- Stands beside a robot arm and carries the free end of its shaft, the arm's upper stop and a pull-out reference pin.
- Datum: the shaft's axis, 95.25 mm above the base, and the support's face toward the arm, 20 mm from the arm's middle plane.
- Bearing 6000 (26 mm outside, 8 wide) enters flush from that face.
- The support must take its height from the shaft. A 6 mm dowel, 5 mm behind the face and 4 mm high, may stop it only from turning.
- Behind it, 19 mm from the face, a foot block has two 6.6 mm holes, 55 apart, 21 above the base.
- Reference pin: 5 mm, 25.4 outward and 43.5 up, held by an M4 ball plunger.
- Stop pin: 8 mm, 9.7 inward and 34.7 up. The motor can press the arm on it with about 300 N, 20 mm from the face.
- 15 a year.

What matters here is where the holes lie relative to each other, so the support is milled from 6061 plate, with bearing seat, reference holes and dowel notch cut in one set-up.

The plate is 19 mm thick. That takes the bearing in a blind seat 8 mm deep, with a 20 mm relief behind its inner ring, and still grips the stop pin over 15 mm. The arm's push bends that pin with 300 × 20 = 6 N m, so it is pressed in.

The lower edge ends 0.5 mm above the base. The plate thus hangs on the shaft until it is screwed to the foot block, through two blind M6 threads. The notch is 6.02 mm wide and open downward: it stops rotation and leaves the height free.

The width, 76.2 mm, leaves 10.2 mm of metal outside the reference hole, enough for the plunger's thread from the side. Eight reference holes are drilled in two columns, of which one takes the pin. Edges are broken by 0.5 mm for hands.

CAD program (FreeCAD, mm):

```python
"""Support. z = 0 is the face toward the arm."""

import FreeCAD as App
import Part
from FreeCAD import Vector
from math import asin, cos, degrees, radians, sin

IN = 25.4
LEAD = 0.3  # lead-in chamfer of bores and shaft ends
EDGE_BREAK, CORNER_R = 0.5, 1.5  # on the edges and corners that a hand meets, where a piece isn't tumbled
PITCH = {3: 0.5, 4: 0.7, 5: 0.8, 6: 1.0, 8: 1.25, 10: 1.5}
AXIS_H = 3.75 * IN  # shoulder above the base plate
ARM_HIGHEST = 75
OVERTRAVEL = 1.5  # degrees from the top of the arm's range to its stop, the pin in a soft sleeve of BUFFER_D
DOWEL_D = 6
FOOT_BLOCK_T = 5 / 8 * IN
SUPPORT_LIFT = 0.5
CROSS_SCREW_X = 27.5
CROSS_SCREW_H = 21
CROSS_SCREW_L = 25
NOTCH_H = 6
NOTCH_L = 10
NOTCH_R = 2
SLIP = 0.02
EASY = 0.03
TIGHT = 0.02
SUPPORT_BEARING = (10, 26, 8, 15.1)  # 6000
SUPPORT_W = 3 * IN
SUPPORT_T = 0.75 * IN
SUPPORT_TOP = 2 * IN
INDEX_X, INDEX_PITCH, INDEX_ROWS = IN, 29, 4
HOME_PIN_D = 5
INDEX_TOP = INDEX_PITCH * (INDEX_ROWS - 1) / 2
PLUNGER_D = 4
STOP_R = 36
STOP_D = 8
STOP_IN = 15
BUFFER_D = 16
ARM_T = 0.75 * IN
STOP_ANGLE = ARM_HIGHEST + OVERTRAVEL + degrees(asin((ARM_T + BUFFER_D) / 2 / STOP_R))
UP, DOWN = Vector(0, 0, 1), Vector(0, 0, -1)


def polar(r, angles):
    return [(r * cos(radians(a)), r * sin(radians(a))) for a in angles]


def both(x, *rest):
    return [(-x, *rest), (x, *rest)]


def drilled(thread, engaged):
    """Depth of a blind tapped hole for a screw that goes in so far."""
    return round(engaged + 3.5 * PITCH[thread], 1)


def bore(at, direction, d, depth, lead=0):
    """A hole that goes in from a point along a direction, with or without a lead-in."""
    hole = Part.makeCylinder(d / 2, depth - lead, at + direction * lead, direction)
    if lead:
        hole = hole.fuse(Part.makeCone(d / 2 + lead, d / 2, lead, at, direction))
    return hole


CROSS_SCREWS, CROSS_HOLE_DEPTH = both(CROSS_SCREW_X, CROSS_SCREW_H - AXIS_H), drilled(6, CROSS_SCREW_L - FOOT_BLOCK_T)
INDEX_HOLES = [(x, INDEX_TOP - row * INDEX_PITCH) for row in range(INDEX_ROWS) for x, in both(INDEX_X)]
INDEX_D, SUPPORT_RELIEF = HOME_PIN_D + EASY, (20, SUPPORT_BEARING[2] + 1.5)
STOP_AT = polar(STOP_R, [180 - STOP_ANGLE])
PLUNGER_AT, PLUNGER_DEPTH = Vector(-SUPPORT_W / 2, INDEX_TOP, -SUPPORT_T / 2), SUPPORT_W / 2 - INDEX_X


def rounded_block(width, bottom, top, depth, radius):
    """A block from z = 0 down, centred on x = 0, with its upright edges rounded."""
    block = Part.makeBox(width, top - bottom, depth, Vector(-width / 2, bottom, -depth))
    return block.makeFillet(radius, [e for e in block.Edges if e.BoundBox.ZLength > depth / 2])


support = rounded_block(SUPPORT_W, SUPPORT_LIFT - AXIS_H, SUPPORT_TOP, SUPPORT_T, CORNER_R)
support = support.makeChamfer(EDGE_BREAK, [e for e in support.Edges if e.BoundBox.ZLength < SUPPORT_T / 2])
support = support.cut(bore(Vector(0, 0, 0), DOWN, SUPPORT_BEARING[1] - TIGHT, SUPPORT_BEARING[2], LEAD))
support = support.cut(bore(Vector(0, 0, 0), DOWN, *SUPPORT_RELIEF))
support = support.cut(rounded_block(DOWEL_D + SLIP, -AXIS_H - NOTCH_H, -AXIS_H + NOTCH_H, NOTCH_L, NOTCH_R))
for x, y in INDEX_HOLES:
    support = support.cut(bore(Vector(x, y, -SUPPORT_T), UP, INDEX_D, SUPPORT_T, LEAD))
for x, y in CROSS_SCREWS:
    support = support.cut(bore(Vector(x, y, -SUPPORT_T), UP, 6, CROSS_HOLE_DEPTH, LEAD))
for x, y in STOP_AT:
    support = support.cut(bore(Vector(x, y, 0), DOWN, STOP_D - TIGHT, STOP_IN, LEAD))
support = support.cut(bore(PLUNGER_AT, Vector(1, 0, 0), PLUNGER_D, PLUNGER_DEPTH))

result = support.removeSplitter()
Part.show(result)
```
